- Hollow plunger rod of a soap pump; soap rises through it, past an outlet valve in its top.
- Datum: the underside of a guide bush, where the rod must stop on its way up. The bush is 1.2 mm thick with an 8.5 mm hole.
- Gold sleeve: pushed on from above, seating at +37, foot at +13.7. Its bore is 7.3 mm over the top 4 mm, with a shallow groove at +34.5, and wider below.
- Valve ball: 4 mm; the sleeve stops it with its top at +37.5, after 1.5 mm of lift.
- Soft piston: hub bore 6.15 mm at −1.2, narrowing to 6.0 mm at −8.2. Only the hub's top may be stretched.
- Fixed post: ends the 11.5 mm stroke at −19.7. Its tip is a tube, 4.2 mm inside and 5.6 mm outside, notched to let soap pass.
- Everything below the datum enters an 11.2 mm bore.
- Loads: 60 N down, sideways at the bush 25 N at rest and 50 N when pressed. 200,000 a year.

The rod has to be stiff and stand soap, so it is PP, cored from both ends. It is 8.2 mm across at the datum and tapers to 7.4 mm at the top, where the sleeve grips it by 0.1 mm and a low ring locks into the groove. At rest, where the lever is longest, 25 N at the bush gives 25 × 13 / 46 = 7 MPa of bending at the sleeve's foot.

A shoulder 10.2 mm across and 1.2 mm thick is the upper stop. It catches the bush round its 8.5 mm hole and still enters the 11.2 mm bore.

The foot ends at −8.2, which gives the 11.5 mm stroke. It is 0.2 mm tight in the hub's top 3 mm. Its last 4 mm taper to 5.8 mm, so the piston's lower part isn't stretched.

In the top, four ribs guide the ball onto a cone at 35° to the axis, with a 2.8 mm port.

The model, in CadQuery:

```python
"""Stem. Origin: the top of the shoulder, which stops against the guide bush."""

import cadquery as cq
from math import radians, sin, sqrt, tan

DRAFT = 0.6  # degrees
RING_H, RING_W = 0.15, 1.2  # the ring that locks a push fit
LEAD_IN = 0.2
WALL = 0.9
DECK = 1.2
STROKE, OVERRUN = 11.5, 1  # sweeps 1.15 ml; the travel to spare beyond it, in the piston's bore and between sleeve and guide bush
NECK_Z = 112.3
NECK_H = 10.2
GASKET_T = 1.5
SQUEEZE = 0.4
COLLAR_H = 22
COLLAR_Z = 112.5
SLEEVE_SUNK = 11
DUCT_RIB_GAP = 2.6
THROAT_DOWN = 14.5
THROAT_L = 2.5
STEM_D, STEM_BORE, STEM_POCKET_D, STEM_L, STEM_RING_DOWN, SHOULDER_D, FOOT_D, FOOT_TAPER = 8.2, 4.3, 5.6, 37, 2.5, 10.2, 6.2, 4
WEB_T = 1.5
SKIRT_L = 2.5
BALL_D = 4
BALL_PLAY = 0.5
BALL_LIFT = 1.5
PORT_D = 2.8
SEAT_ANGLE = 35
BALL_RIBS = 4
RIM_Z = NECK_Z + NECK_H
FLANGE_Z = RIM_Z + GASKET_T - SQUEEZE
SLEEVE_Z = COLLAR_Z + COLLAR_H - SLEEVE_SUNK
STEM_Z = SLEEVE_Z - STROKE - OVERRUN - DECK
STEM_TOP_Z = STEM_Z + STEM_L
LIP_SPAN = WEB_T + 2 * SKIRT_L
PISTON_Z = FLANGE_Z - THROAT_DOWN - THROAT_L - OVERRUN - LIP_SPAN / 2  # both lips stay in the bore
HUB_H = STEM_Z - DECK - PISTON_Z
BALL_DOWN = BALL_LIFT + BALL_D / 2
PORT_DOWN = BALL_DOWN + BALL_D / 2 / sin(radians(SEAT_ANGLE)) - PORT_D / 2 / tan(radians(SEAT_ANGLE))
OUTLET_Z = STEM_TOP_Z + (BALL_D - sqrt(BALL_D**2 - DUCT_RIB_GAP**2)) / 2  # the lifted ball's top, between the sleeve's ribs


def lean(length, draft=DRAFT):
    """What draft takes off a radius over this length."""
    return length * tan(radians(draft))


def ring(r, z, high):
    """A low V-shaped ring that stands out from the radius r, or in from it if high is negative."""
    return (
        cq.Workplane("XZ")
        .polyline([(r - high, z - RING_W), (r + high, z), (r - high, z + RING_W)])
        .close()
        .revolve(360, (0, 0, 0), (0, 1, 0))
    )


def valve_pocket(d):
    """The room for a ball, down from its top when lifted: four guide ribs, a conical seat and the port."""
    r = d / 2 - lean(PORT_DOWN)
    cone = (r - PORT_D / 2) / tan(radians(SEAT_ANGLE))
    rib = (BALL_D + BALL_PLAY) / 2
    ribs = (
        cq.Workplane("XY", origin=(0, 0, -PORT_DOWN))
        .polarArray(rib + 1, 45, 360, BALL_RIBS)
        .rect(2, WALL)
        .extrude(PORT_DOWN - BALL_LIFT / 2, taper=DRAFT)
    )
    return (
        cq.Workplane("XZ")
        .polyline([
            (0, 0),
            (d / 2, 0),
            (r, cone - PORT_DOWN),
            (PORT_D / 2, -PORT_DOWN),
            (PORT_D / 2, -PORT_DOWN - WALL),
            (0, -PORT_DOWN - WALL),
        ])
        .close()
        .revolve(360, (0, 0, 0), (0, 1, 0))
        .cut(ribs)
    )


outlet, up, stem, bore = OUTLET_Z - STEM_Z, STEM_L - STEM_RING_DOWN, STEM_D / 2, STEM_BORE / 2
port, foot = outlet - PORT_DOWN - WALL, DECK + HUB_H + WEB_T / 2
pocket, lock, length = valve_pocket(STEM_POCKET_D), ring(stem - lean(up), up, RING_H / 2), port + foot
rod = (
    cq.Workplane("XZ")
    .polyline([
        (0, -foot),
        (FOOT_D / 2 - LEAD_IN, -foot),
        (FOOT_D / 2 + lean(FOOT_TAPER), FOOT_TAPER - foot),  # tapers clear of the piston's web, so that the fit swells the hub and not the waist
        (FOOT_D / 2 + lean(foot - DECK), -DECK),  # carries the piston
        (SHOULDER_D / 2, -DECK),
        (SHOULDER_D / 2, 0),
        (stem, 0),
        (stem - lean(STEM_L - LEAD_IN), STEM_L - LEAD_IN),
        (stem - lean(STEM_L) - LEAD_IN, STEM_L),
        (0, STEM_L),
    ])
    .close()
    .revolve(360, (0, 0, 0), (0, 1, 0))
    .union(lock)
    .cut(cq.Workplane(obj=cq.Solid.makeCone(bore, bore - lean(length), length, cq.Vector(0, 0, -foot))))
    .cut(pocket.translate((0, 0, outlet)))
)

result = rod
```
